- A cable runs through the hollow wrist of a robot to a slip ring. This part keeps it off the turning bore round it and holds the slip ring's core still.
- Fixed side: a seat in the aluminium wrist housing, 54 mm across and 6 mm deep. Take its floor as datum.
- Turning side: a 50 mm bore surrounds the part beyond the seat, at up to 550°/s.
- The slip ring's core comes in from the far end. It is 20 mm across and has a cross pin, 4 mm thick and 32 mm long, whose axis lies 65 mm from the datum.
- The core must go in and out endways, without tools, when the tool is removed.
- Load: the slip ring's friction, under 0.5 N m.
- The cable bends and must not chafe. 60 a year.

The part is a light, round sleeve with one slot, so it is turned from 6061, slotted, tumbled and anodised. The hard, smooth skin is kind to the cable.

A 6 mm long rim, 0.09 mm larger than the 54 mm seat, is pressed in and needs no screws. Beyond it the sleeve is 48 mm across, which leaves 1 mm all round to the turning bore. Inside, 44 mm gives the cable room to bend, with a 2 mm wall.

At 58 mm the bore narrows to 21 mm, forming a 10 mm thick end wall that centres the 20 mm core. A slot across this wall, 5 mm wide and 6 mm deep, takes the 4 mm pin. The pin drops in endways, and bears on 5.5 mm of wall at each end. Friction of 0.5 N m makes only about 19 N there.

Outer edges have 1 mm chamfers, which also lead the rim into its seat.

The model, in OpenSCAD:

```openscad
// Lead guide.

$fn = 96;
eps = 0.01;

LEAD = 0.5;

GUIDE_SEAT = [54, 6];
WRIST_BORE = 50;

// steps along z: [diameter, length]
GUIDE_OUTSIDE = [[GUIDE_SEAT[0] + 0.09, GUIDE_SEAT[1]], [WRIST_BORE - 2, 62]];
GUIDE_INSIDE = [[44, 58], [21, 10]];
GUIDE_LENGTH = GUIDE_OUTSIDE[0][1] + GUIDE_OUTSIDE[1][1];

// the ends of its floor, width, depth
GUIDE_SLOT = [[for (i = [-1, 1]) [i * (WRIST_BORE / 2 + 4), 0, GUIDE_LENGTH - 6]], 5, 6];

// The stepped wall, with a chamfer on each outer corner.
module half_section(lead = LEAD) {
    seat_r = GUIDE_OUTSIDE[0][0] / 2;
    seat_h = GUIDE_OUTSIDE[0][1];
    body_r = GUIDE_OUTSIDE[1][0] / 2;
    bore_r = GUIDE_INSIDE[0][0] / 2;
    bore_h = GUIDE_INSIDE[0][1];
    neck_r = GUIDE_INSIDE[1][0] / 2;
    top = GUIDE_LENGTH;

    polygon([
        [seat_r - lead, 0],
        [seat_r, lead],
        [seat_r, seat_h - lead],
        [seat_r - lead, seat_h],
        [body_r, seat_h],
        [body_r, top - lead],
        [body_r - lead, top],
        [neck_r + lead, top],
        [neck_r, top - lead],
        [neck_r, bore_h + lead],
        [neck_r + lead, bore_h],
        [bore_r, bore_h],
        [bore_r, lead],
        [bore_r + lead, 0]
    ]);
}

module slot(ends, wide, deep) {
    hull()
        for (p = ends)
            translate(p)
                cylinder(d = wide, h = deep + eps);
}

difference() {
    rotate_extrude()
        half_section(2 * LEAD);
    slot(GUIDE_SLOT[0], GUIDE_SLOT[1], GUIDE_SLOT[2]);
}
```
